A servo motor hangs on its machine by this part, which also carries the front bearing. From the mounting face, positive toward the motor: the machine has a 110 mm bore, deeper than the 5.5 mm pilot that enters it, and four M8 bolts on a 145 circle, at 45 degrees, on a 130 mm square face. The housing starts at 13.5 with a 120 H7 bore and four M6 threads on a 134 circle, first at 32 degrees. The bearing, 25 × 62 × 17, lies from 8 to 25 and must be held both ways; it brings 1,260 N across and up to 520 N along the shaft. A 24 × 40 × 7 lip seal ends flush with the pilot's front. Coil ends begin at 36.9. Coolant must not pass the joint, which gets an O-ring of 2 mm cord. Yearly need: 10,000.

The plate is 13.5 mm thick beside a web of about 5, so I cast it in A356 in a gravity die, where thick sections stay sounder than under pressure. Bearing seat and housing spigot are turned in one chucking and run true within 0.015.

The bearing rests on a shoulder at 8, and a groove behind it takes a retaining ring. Thrust shears the web by only 520 / (π × 73 × 5) = 0.5 MPa. Four ribs, 6 wide, tie the bearing boss to the rim against the side load. The boss ends at 32, 4.9 mm short of the coils.

The M6 heads sink 6.5 deep, below the mounting face. Their 13 degree offset leaves 6 mm of metal between each counterbore and the nearest mounting hole. The spigot is 8 long, with the O-ring groove 2 mm from the joint.

The part in build123d (millimetres):

```python
"""Front flange."""

from functools import cache
from math import cos, hypot, radians, sin
from build123d import *

POURED_STOCK = 1
CAST_DRAFT = 1.5
EDGE_BREAK = 0.3  # on the machined edges that a hand meets
LEAD_IN = 0.5
CLEAR = {3: 3.4, 4: 4.5, 5: 5.5, 6: 6.6}  # ISO 273
FRAME, CORNER_D, CORNER_R, FLANGE_T = 130, 173, 3, 13.5
PILOT_D, PILOT_H, MOUNT_CIRCLE, MOUNT_D = 110, 5.5, 145, 9  # 130 servo flange: PCD 145, pilot 110 h7
DISH_IN, DISH_OUT, DISH_DEPTH = 64, 88, 0.5
TIE_CIRCLE = 134
TIE_FRONT = 32
TIE_BORE = 12.5
TIE_SINK = 6.5
SEAL_D = 40
SEAL_W = 7
SEAL_END = SEAL_W - PILOT_H
FRONT_BEARING = (25, 62, 17, 11.1)
FRONT_ABUTMENT = (32, 55)  # the shoulders of shaft and flange for a 6305
FRONT_SEAT = 8
FRONT_SEAT_END = FRONT_SEAT + FRONT_BEARING[2]
FRONT_BOSS_D = 73
FRONT_BOSS_END = 32
BORE_RING_D = 65
BORE_RING_T = 2
RING_PLAY = 0.1
RIB_W, RIB_H, RIB_COUNT = 6, 12, 4
SPIGOT_WALL = 5
GROOVE_LAND = 2
REGISTER_L = 8
GROOVE_W = 2.7
GROOVE_DEPTH = 1.65
SEAT_LEAD = (LEAD_IN, 2 * LEAD_IN)
FRONT_BORE = 120
CUT, KEEP = Mode.SUBTRACT, Mode.INTERSECT


def polar(r, angle):
    return r * cos(radians(angle)), r * sin(radians(angle))


def on_circle(d, first, count=4):
    return [polar(d / 2, first + 360 * k / count) for k in range(count)]


def outline(points, plane=Plane.XY):
    """A polygon; a third number in a corner is its radius."""
    with BuildSketch(plane) as s:
        Polygon(*[p[:2] for p in points], align=None)
        for r in sorted({p[2] for p in points if len(p) > 2}):
            corners = [p for p in points if p[2:] == (r,)]
            fillet([v for v in s.vertices() if any(hypot(v.X - p[0], v.Y - p[1]) < 1e-4 for p in corners)], r)
    return s.sketch


def half_section(points):
    return outline(points, Plane.XZ)


def oblong(x0, x1, y0, y1, at=0, r=0, plane=Plane.XY):
    with BuildSketch(plane.offset(at)) as s:
        with Locations(((x0 + x1) / 2, (y0 + y1) / 2)):
            Rectangle(x1 - x0, y1 - y0)
        if r:
            fillet(s.vertices(), r)
    return s.sketch


def ring_section(bore, d, z0, z1):
    return oblong(bore / 2, d / 2, z0, z1, plane=Plane.XZ)


def discs(d, spots=((0, 0),), at=0, plane=Plane.XY):
    with BuildSketch(plane.offset(at)) as s:
        with Locations(*spots):
            Circle(d / 2)
    return s.sketch


def level_face(part, z):
    """The largest face that lies level at z."""
    return part.faces().filter_by(Plane.XY).filter_by_position(Axis.Z, z - 0.01, z + 0.01).sort_by(SortBy.AREA)[-1]


def spigot_contour(bore, face, way, length=REGISTER_L, play=0):
    """Radius and z of a spigot with its lead-in, from its end out over the joint face."""
    r, end = (bore - play) / 2, face + way * length
    return [(r - SPIGOT_WALL - 2, end), (r - LEAD_IN, end), (r, end - way * 2 * LEAD_IN), (r, face), (CORNER_D / 2 + 1, face)]


def seat_contour(d, mouth, floor, inner, lead=SEAT_LEAD):
    """Radius and z of a bored seat, from its lead-in to the inner edge of its shoulder."""
    way = 1 if floor > mouth else -1
    return [(d / 2 + lead[0], mouth), (d / 2, mouth + way * lead[1]), (d / 2, floor), (inner / 2, floor)]


def seal_groove(bore, face, way):
    """Root diameter and both flanks of the O-ring groove in a spigot."""
    return (bore - 2 * GROOVE_DEPTH, *sorted((face + way * GROOVE_LAND, face + way * (GROOVE_LAND + GROOVE_W))))


PILOT_CONTOUR = [(SEAL_D / 2 + LEAD_IN, -PILOT_H), (PILOT_D / 2 - LEAD_IN, -PILOT_H), (PILOT_D / 2, LEAD_IN - PILOT_H),
                 (PILOT_D / 2, 0), (CORNER_D / 2 + 1, 0)]
SEAL_SEAT = seat_contour(SEAL_D, -PILOT_H, SEAL_END, 34)
FRONT_SPIGOT, FRONT_GROOVE = spigot_contour(FRONT_BORE, FLANGE_T, 1), seal_groove(FRONT_BORE, FLANGE_T, 1)
FRONT_BEARING_SEAT = seat_contour(FRONT_BEARING[1], FRONT_BOSS_END, FRONT_SEAT, FRONT_ABUTMENT[1] - 4)
BORE_RING_GROOVE = (BORE_RING_D, FRONT_SEAT_END, FRONT_SEAT_END + BORE_RING_T + RING_PLAY)


@cache
def flange_casting():
    s = POURED_STOCK
    face, spigot, boss, seat = -PILOT_H - s, FRONT_BORE / 2 + s, FRONT_BOSS_D / 2, FRONT_BEARING[1] / 2 - s
    rim, end, seal, dish = FRONT_BORE / 2 - SPIGOT_WALL, FLANGE_T + REGISTER_L + s, SEAL_D / 2 - s, DISH_DEPTH - PILOT_H
    with BuildPart() as p:
        with BuildSketch(Plane.XY.offset(-s)) as plate:
            Rectangle(FRAME, FRAME)
            Circle(CORNER_D / 2, mode=KEEP)
            fillet(plate.vertices(), CORNER_R)
        extrude(amount=FLANGE_T + 2 * s, taper=CAST_DRAFT)
        Hole(FRONT_BORE / 2 - 1)
        # pilot, spigot, web and bearing boss; the flanks of the pilot's dish slope at 45 degrees and leave no sharp edge
        revolve(half_section([
            (seal, face), (DISH_IN / 2 - s, face), (DISH_IN / 2 + DISH_DEPTH, dish), (DISH_OUT / 2 - DISH_DEPTH, dish),
            (DISH_OUT / 2 + s, face), (PILOT_D / 2 + s, face), (PILOT_D / 2 + s + 0.3, -s), (spigot + 0.3, -s),
            (spigot + 0.3, FLANGE_T + s), (spigot, end), (rim, end), (rim - 0.7, 5, 3), (rim - 7, 0, 3), (boss + 1, 0, 2),
            (boss, FRONT_BOSS_END + s), (seat, FRONT_BOSS_END + s), (seat - 0.75, FRONT_SEAT + s),
            (FRONT_ABUTMENT[1] / 2, FRONT_SEAT + s), (FRONT_ABUTMENT[1] / 2 - 0.4, SEAL_END + 2.5, 1.5), (seal - 0.7, SEAL_END + 2.5),
            (seal - 1, SEAL_END - s), (seal - 0.4, SEAL_END - s)]), Axis.Z)
        rib = extrude(oblong(boss - 1, rim + 1, -RIB_W / 2, RIB_W / 2, -0.2), RIB_H, taper=3, mode=Mode.PRIVATE)
        with PolarLocations(0, RIB_COUNT, 45):
            add(rib)
    return p.part


with BuildPart() as p:
    add(flange_casting())
    turned = PILOT_CONTOUR + FRONT_SPIGOT[::-1] + [(FRONT_BOSS_D / 2 + 2, FRONT_BOSS_END)] + FRONT_BEARING_SEAT
    revolve(half_section(turned + [(SEAL_SEAT[-1][0], FRONT_SEAT - 1)] + SEAL_SEAT[:0:-1]), Axis.Z, mode=KEEP)
    revolve(ring_section(FRONT_GROOVE[0], FRAME, *FRONT_GROOVE[1:]), Axis.Z, mode=CUT)
    revolve(ring_section(SEAL_D, *BORE_RING_GROOVE), Axis.Z, mode=CUT)
    extrude(discs(MOUNT_D, on_circle(MOUNT_CIRCLE, 45)), FLANGE_T, mode=CUT)
    extrude(discs(CLEAR[6], on_circle(TIE_CIRCLE, TIE_FRONT)), FLANGE_T, mode=CUT)
    extrude(discs(TIE_BORE, on_circle(TIE_CIRCLE, TIE_FRONT)), TIE_SINK, mode=CUT)
    for z in (0, FLANGE_T):  # rim and holes, on both faces
        face = level_face(p.part, z)
        chamfer(face.edges() - face.inner_wires().sort_by(SortBy.LENGTH)[-1].edges(), EDGE_BREAK)

result = p.part
```
